A robot head turns left and right on an upright axis, and its weight must rest on something better than bare aluminium.

- The turning housing ends in a bronze flange, 28.6 mm outside, flat from 24.6 mm outwards.
- Under it is the frame's flat aluminium wall. The space between them is 0.3 mm.
- A fixed tube of 23.96 mm diameter passes through on the axis.
- On one side the frame has a flat floor, parallel to the axis, 15.5 mm from it and 28 mm wide.
- The load is 11 N, turning ±55° with some grease.
- Only the bronze may slide; the frame's aluminium must not wear.
- Needed: four a year.

Bronze should run on something hard and smooth, and there is 0.3 mm for it. Spring-hard 301 stainless comes as sheet of that thickness, and a laser cuts the outline with no tooling. Tumbling then takes off the burr that would score the bronze.

The ring is 29 mm outside, so the whole flange rests on it, and 24.3 mm inside, which clears the tube by 0.17 mm. The bearing area is about 166 mm², so 11 N gives 0.07 MPa.

A plain ring could turn with the flange and rub on the aluminium instead. A tab 20 mm wide therefore reaches 15.4 mm from the axis, 0.1 mm short of the frame's floor. It meets the floor after less than 1° of turn, and needs no screw or pin.

CAD program (CadQuery, mm):

```python
"""Thrust washer.  Its tab lies against the frame's floor, so it can't turn."""

import cadquery as cq

FLOOR_DROP = 15.5
THRUST_D, THRUST_BORE, THRUST_T, THRUST_TAB = 29, 24.3, 0.3, 20  # the washer that the head stands on

tab = (
    cq.Workplane("XY")
    .center(0, -(FLOOR_DROP - 0.1) / 2)
    .rect(THRUST_TAB, FLOOR_DROP - 0.1)
    .extrude(THRUST_T)
    .edges("|Z")
    .fillet(1)
)
bore = cq.Workplane("XY").circle(THRUST_BORE / 2).extrude(THRUST_T)

result = cq.Workplane("XY").circle(THRUST_D / 2).extrude(THRUST_T).union(tab).cut(bore)
```
